Holds a gearmotor and the thrust bearing of the lead screw that it turns, in a drone's leg drive. Datum: the screw's axis and the motor's mounting face; depths run away from the motor.

- Motor: 16 mm across, pilot 5.5 × 2 mm, two M2 threads at ±5.5 mm across the drive. Its screws can only enter from the screw's side; their heads are 3.8 mm wide and 2 mm high.
- Ball bearing 7 × 17 × 5 mm, from 11 to 16 mm deep, held by a cap with M3 screws at ±13.5 mm across.
- Between them turns a collar: 9 mm across to within 9.5 mm of the motor face, then 6 mm to within 3.3.
- Side plates 40 mm apart; M3 screws at depth 8 mm, ±6.5 mm from the axis, reach 7 mm in.
- Thrust 220 N, both ways.
- Shaft and screw must line up.
- 80 a year.

Alignment decides the making: bearing seat and motor pilot are bored in one set-up, from the bearing's side. The block is milled from 6061-T6 bar, 40 mm wide to fill the space between the plates and 16 mm thick, so that the bearing ends flush under its cap.

The seat is 16.99 mm, a light press. Behind it the bore steps down to 15.2 mm. That leaves a 0.9 mm shoulder to take thrust toward the motor, yet passes the M2 heads, whose outer edges lie on a 14.8 mm circle. The bore stops 3 mm short of the motor face, enough wall for the 2 mm pilot and the screws.

A height of 22 mm leaves 2.5 mm of metal over the bearing. The M3 threads are 8 mm deep; 220 N shared by two cap screws is slight.

The model, in build123d:

```python
"""Motor block. The gearmotor stands on its +z face, screwed on from inside; the lead screw's bearing lies in the other, at z = 0, so a depth from the motor's face is 16 - z."""

from build123d import *

CLEAR = {2: 2.4, 3: 3.4, 4: 4.5}  # clearance holes
CORE = {2: 1.6, 3: 2.5, 4: 3.3, 5: 4.2}  # tap drills
RUN_OUT = 2  # tap drill beyond a blind thread
LEAD_IN = 0.5
EDGE_TAP = 8  # depth of blind M3 threads in milled pieces
CLAMP_W = 40
LEG_GAP = CLAMP_W  # between the side plates
BLOCK_T = 16
BLOCK_H = 22
BLOCK_TAP = 6.5
BLOCK_FLOOR = 3
BLOCK_RECESS = 15.2
GEARMOTOR_PILOT = 5.5
GEARMOTOR_SCREWS = 11
SCREW_BEARING, BEARING_GRIP = (7, 17, 5), (0.005, 0.01)  # 697, on k5 and in N7
CAP_SCREW = 13.5
UP = (Align.CENTER, Align.CENTER, Align.MIN)
Y = Vector(0, 1, 0)
Z = Vector(0, 0, 1)


def four(x, y):
    return [(x, y), (-x, y), (-x, -y), (x, -y)]


def both(points):
    """Points and their mirror images across the x axis, in order round an outline."""
    return [*points, *[(x, -y) for x, y in reversed(points)]]


def facing(point, normal):
    return Location(Plane(origin=point, z_dir=normal))


def rod(point, way, d, length, mode=Mode.ADD):
    with Locations(facing(point, way)):
        Cylinder(d / 2, length, align=UP, mode=mode)


def hole(point, way, d, depth):
    rod(point, way, d, depth, Mode.SUBTRACT)


def tapped(point, way, d, depth):
    hole(point, way, d, depth)
    hole(point, way, CORE[d], depth + RUN_OUT)


def lead_in(point, way, d):
    with Locations(facing(point, way)):
        Cone(d / 2 + LEAD_IN, d / 2, LEAD_IN, align=UP, mode=Mode.SUBTRACT)


def holes(points, d):
    with Locations(*points):
        Circle(d / 2, mode=Mode.SUBTRACT)


BLOCK_SEAT = SCREW_BEARING[1] - BEARING_GRIP[1]
CAP_SCREWS, GEARMOTOR_HOLES = both([(0, CAP_SCREW)]), both([(0, GEARMOTOR_SCREWS / 2)])

with BuildPart() as part:
    with BuildSketch():
        RectangleRounded(BLOCK_H, LEG_GAP, 1)
        holes([(0, 0)], GEARMOTOR_PILOT)
        holes(GEARMOTOR_HOLES, CLEAR[2])
    extrude(amount=BLOCK_T)
    hole((0, 0, 0), Z, BLOCK_RECESS, BLOCK_T - BLOCK_FLOOR)
    hole((0, 0, 0), Z, BLOCK_SEAT, SCREW_BEARING[2])
    lead_in((0, 0, 0), Z, BLOCK_SEAT)
    lead_in((0, 0, BLOCK_T), -Z, GEARMOTOR_PILOT)
    for x, y in CAP_SCREWS:
        tapped((x, y, 0), Z, 3, EDGE_TAP)
    for x, y in four(BLOCK_TAP, LEG_GAP / 2):
        tapped((x, y, BLOCK_T / 2), -Y * (2 * y / LEG_GAP), 3, EDGE_TAP)

result = part.part
```
